- Fixed axle on which a soft press roller turns freely; load up to 20 N across its middle.
- Positions are measured from the middle of the roller.
- Bearings: two 686 (6 x 13 x 5 mm), pressed into the roller from 31 to 36 mm on each side.
- Between them the roller's bore is 10 mm.
- Fork: inner faces of its ears at ±37 mm, with holes for one M3 screw on the axis at each end. The ears may be drawn in by about 0.1 mm a side.
- The roller must not wander sideways by more than a few tenths of a millimetre, and its bearings mustn't be clamped.
- Silicone and tape dust, no liquids.
- One per rig, five rigs a year.

Strength doesn't decide anything here. Each bearing puts 10 N on the axle about 3.4 mm from its end, so the moment is 34 N mm. Even the drilled 6 mm end sees under 2 MPa.

The bearings set the ends: 5.99 mm, which slides into a 6 mm bore. An M3 thread in each end leaves a wall of 1.5 mm. The threads are 9 mm deep.

Between the bearings the axle is 8 mm thick. Its shoulders stand at ±30.9 mm, 0.1 mm short of each inner ring, so the roller can float 0.1 mm either way and the rings are never squeezed. The 8 mm part clears the roller's bore by 1 mm all round.

The length is 73.8 mm, 0.2 mm less than the gap between the ears, so the end screws pull the ears onto the axle and not onto the bearings.

It is turned from 303, which cuts well and needs no plating that would spoil the journals.

The part in build123d (millimetres):

```python
"""Roller axle."""

from build123d import *

PITCH = {2: 0.4, 3: 0.5, 4: 0.7, 5: 0.8, 6: 1, 8: 1.25}
B686 = (6, 13, 5)
JOURNAL = 0.01  # off a shaft that is pushed into a bearing, g6
FORK_T = 3
FORK_OUT = 40
CORE_L = 72
AXLE_D = 8
AXLE_THREAD = 9
AXLE_LEAD = 0.2
AXLE_FLOAT = 0.1
AXLE_GAP = 0.1
UP = (Align.CENTER, Align.CENTER, Align.MIN)


def rod(d, z0, z1, mode=Mode.ADD):
    """A round length along z."""
    with Locations((0, 0, min(z0, z1))):
        Cylinder(d / 2, abs(z1 - z0), align=UP, mode=mode)


def hole(d, at, along, depth, sink=0):
    """A hole from a point on a face, with a 90 degree countersink of that diameter."""
    with Locations(Plane(at, z_dir=along)):
        Cylinder(d / 2, depth, align=UP, mode=Mode.SUBTRACT)
        if sink:
            Cone(sink / 2, d / 2, (sink - d) / 2, align=UP, mode=Mode.SUBTRACT)


def tap_drill(m):
    return round(m - PITCH[m], 1)


def pilot_depth(m, depth):
    return depth + 3 * PITCH[m]


def tapped(m, at, along, depth, sink=0):
    """A blind tapped hole, drilled three pitches deeper."""
    hole(m, at, along, depth, sink)
    hole(tap_drill(m), at, along, pilot_depth(m, depth))


AXLE_END, AXLE_SHOULDER = FORK_OUT - FORK_T - AXLE_GAP, CORE_L / 2 - B686[2] - AXLE_FLOAT

journal = B686[0] - JOURNAL
with BuildPart() as axle:
    rod(journal, -AXLE_END, AXLE_END)
    chamfer(axle.edges().filter_by(GeomType.CIRCLE), AXLE_LEAD)
    rod(AXLE_D, -AXLE_SHOULDER, AXLE_SHOULDER)
    for side in (-1, 1):
        tapped(3, (0, 0, side * AXLE_END), (0, 0, -side), AXLE_THREAD)

result = axle.part
```
